- Keeps a wave spring pressed on the outer ring of a touchdown bearing, at the top of a pump's fixed column.
- Datum: the column's top face, a ring of 69 mm bore and 87 mm outside. It has four M4 threads at radius 39 mm, 90° apart.
- The spring, 62 mm inside and 68 mm outside, is flush with that face when compressed, and pushes up with 150 N.
- The shaft through the middle is 44.7 mm thick, and widens to 58 mm from 2 mm above the face. Without power it can sink 0.2 mm and move 0.25 mm sideways, still spinning.
- A rotor bore of 90 mm turns round the column's top.
- Purge nitrogen, up to 50 sccm, must pass upward round the shaft. Corrosive gas can arrive if it fails.
- Volume: 500 a year.

A flat ring is enough, since the spring's end lies flush with the column. It is laser cut from 2 mm 304 sheet, tumbled and passivated; stainless needs no plating against the process gas.

The 62 mm bore matches the spring's, so the spring is covered over its full width. It also leaves 2 mm round the shaft's 58 mm head. That head starts level with the ring's upper face, so a falling rotor dips into the bore. Below 58.5 mm the bore would be struck by a shaft that sinks and moves sideways. The same 2 mm lets the purge gas out.

The outside follows the column's 87 mm and stays 1.5 mm clear of the turning rotor.

Four M4 screws carry 150/4 = 37.5 N each. Taken as a beam over the 61 mm between screws, the ring sees 37.5 × 61/12 = 191 N·mm. At a 4.5 mm hole, where 8 × 2 mm remains, that is about 36 MPa, far below the sheet's yield.

The model, in FreeCAD:

```python
"""Upper retainer."""

import FreeCAD as App
import Part
from FreeCAD import Vector

CLEAR = {3: 3.4, 4: 4.5, 5: 5.5, 6: 6.6, 8: 9, 10: 11, 12: 13}


def spaced(count, start=0):
    return [start + 360 * k / count for k in range(count)]


BOSS_R = 43.5
BEARING_SPRING = (31, 34, 2)
RETAINER_T = 2
SCREW_M, SCREW_R, SCREW_ANGLES = 4, 39, spaced(4)


def polar(r, angles, z=0):
    """Upright places round the axis."""
    return [App.Rotation(Vector(0, 0, 1), a).multVec(Vector(0, -r, z)) for a in angles]


def make_ring(inner, outer, height):
    return Part.makeCylinder(outer, height).cut(Part.makeCylinder(inner, height))


BEARING_LIP_R = BEARING_SPRING[0]

retainer = make_ring(BEARING_LIP_R, BOSS_R, RETAINER_T)
holes = [
    Part.makeCylinder(CLEAR[SCREW_M] / 2, RETAINER_T + 2, place)
    for place in polar(SCREW_R, SCREW_ANGLES, -1)
]

result = retainer.cut(holes)
Part.show(result)
```
